Inside an aircraft hull, an upright foam support for a boarding path stands beside a lift duct, and a spacer must tie the two together at their closest point. From the path's centre line, the support's face is at 55 mm and the back of the duct wall at 110.8 mm. The duct wall is 0.8 mm aluminium with an outside radius of 621.7 mm. Between heights −250 and +255 mm from the rim plane, both faces are free. The support is solid for 210 mm along the path here. The spacer must pass up to 1,470 N downward from support to wall, in a damp space. Forty are needed a year.

The job is to carry shear between two faces without denting a thin wall. A plain block of rigid closed-cell foam does that. It is routed from 20 mm slab and bonded at both ends.

Its 55.7 mm width fills the gap and leaves 0.1 mm for adhesive. I keep it only 20 mm wide along the path: over that width the duct's curve departs from flat by 10² / (2 × 622) = 0.08 mm, so the end needs no shaping.

The load instead spreads over height. At 220 mm tall, each bonded end has 4,400 mm², and 1,470 N gives 0.33 MPa in shear.

The part in CadQuery (millimetres):

```python
"""Walkway chock. Hangs a walkway rib on a duct wall.

Drawn lying on its side: x runs along its height, y across the gap and z along the path.
The origin is the middle of the side face at z = 0, not the path's centre line or the rim plane."""

import math
import cadquery as cq

SECTORS = 6
STEP = 360 / SECTORS
SKIN = 0.8
BOND = 0.1
DUCT_AT = 1465
DUCT_R = 620
DUCT_WALL_R = DUCT_R + SKIN + BOND  # inside radius of the duct wall
DUCT_BACK_R = DUCT_WALL_R + SKIN + BOND
WALK_RIB_Y = 35
WALK_RIB_T = 20
CHOCK_H = 220


def sin(angle):
    return math.sin(math.radians(angle))


def cos(angle):
    return math.cos(math.radians(angle))


def polar(radius, angle):
    return cq.Vector(radius * cos(angle), radius * sin(angle))


NECK = polar(DUCT_AT, STEP / 2) - cq.Vector(0, DUCT_BACK_R)  # where two ducts come closest

chock = cq.Workplane("XY").box(
    CHOCK_H, NECK.y - WALK_RIB_Y - WALK_RIB_T, WALK_RIB_T, centered=(True, True, False)
)

result = chock
```
